The rotor core of our servo motor needs its sheet. Two packs, each 25 mm long, sit end to end on the shaft and carry the magnetic flux behind two rows of magnets.

From the shaft's axis:
- The shaft seat is 16.03 mm in diameter. Its key is 3 mm wide and reaches out to 9.2 mm. The packs are slid on and bonded.
- Each row has eight arc magnets with an inner radius of 11.9 mm. Each spans 40.2° and is 2 mm thick at its edges. They are glued on and need placing without a jig.
- The second row must stand 7.5° round from the first, against cogging. Both rows share the one key.

Peak torque is 3.82 N m over both packs, and top speed 5,000 rpm. The flux ripples as the stator's teeth pass, so losses count. At the stator's sheet thickness of 0.5 mm we need 2,000,000 a year, and I want one part number for both packs.

Two million sheets a year call for a progressive die, and 0.5 mm electrical steel keeps the losses low. The die makes the sheet to size, with no machining afterwards.

The rim is 23.8 mm across, to suit the magnets' inner radius. Eight ribs, 0.8 mm wide and 0.6 mm proud, stand between the magnets with 0.1 mm of play on each side. They are lower than the 2 mm magnet edges, so they place the magnets and stay clear of the air gap.

The keyway settles the single part number. It lies 3.75° off the middle of a magnet place. Turn one pack over and its pattern lies 3.75° off the other way, which gives the 7.5° between rows.

The 16.06 mm bore leaves 0.03 mm for retaining compound. The keyway is 3.1 mm wide and reaches 9.4 mm from the axis, so it clears the key's top by 0.2 mm. Four grooves of 0.6 mm radius take the welds that join a pack. They lie under magnets, where a bead inside the groove does no harm.

The part in FreeCAD (millimetres):

```python
"""Rotor lamination."""

import FreeCAD as App
import Part
from FreeCAD import Vector

SHEET_T = 0.5
POLES = 8
ROW_OFFSET = 7.5
CORE_D, CORE_BORE, CORE_RIB_W, CORE_RIB_H = 23.8, 16.06, 0.8, 0.6  # the bore is punched to size, and leaves 0.03 for retaining compound
PACK_WELDS, PACK_GROOVE_D = 4, 1.2
ROTOR_KEY = (3, 45, 1.8)
HUB_KEYWAY = 1.4
CORE_SEAT_D = 16

Z_AXIS = Vector(0, 0, 1)


def rotor_outline():
    """The core's rim with the ribs that place the magnets, half the row offset away from the keyway."""
    outline = Part.makeCylinder(CORE_D / 2, SHEET_T)
    rib = Part.makeBox(2 * CORE_RIB_H, CORE_RIB_W, SHEET_T, Vector(CORE_D / 2 - CORE_RIB_H, -CORE_RIB_W / 2, 0))
    ribs = [rib.rotated(Vector(), Z_AXIS, ROW_OFFSET / 2 + 180 / POLES + i * 360 / POLES) for i in range(POLES)]
    outline = outline.multiFuse(ribs).removeSplitter()
    groove = Part.makeCylinder(PACK_GROOVE_D / 2, SHEET_T, Vector(CORE_D / 2, 0, 0))
    for i in range(PACK_WELDS):  # the pack is laser-welded in these grooves
        outline = outline.cut(groove.rotated(Vector(), Z_AXIS, ROW_OFFSET / 2 + 360 / POLES + i * 360 / PACK_WELDS))
    return outline


def rotor_bore():
    bore = Part.makeCylinder(CORE_BORE / 2, SHEET_T)
    keyway_w = ROTOR_KEY[0] + 0.1
    keyway = Part.makeBox(CORE_SEAT_D / 2 + HUB_KEYWAY, keyway_w, SHEET_T, Vector(0, -keyway_w / 2, 0))
    return bore.fuse(keyway).removeSplitter()


lamination = rotor_outline().cut(rotor_bore()).removeSplitter()

result = lamination
Part.show(result)
```
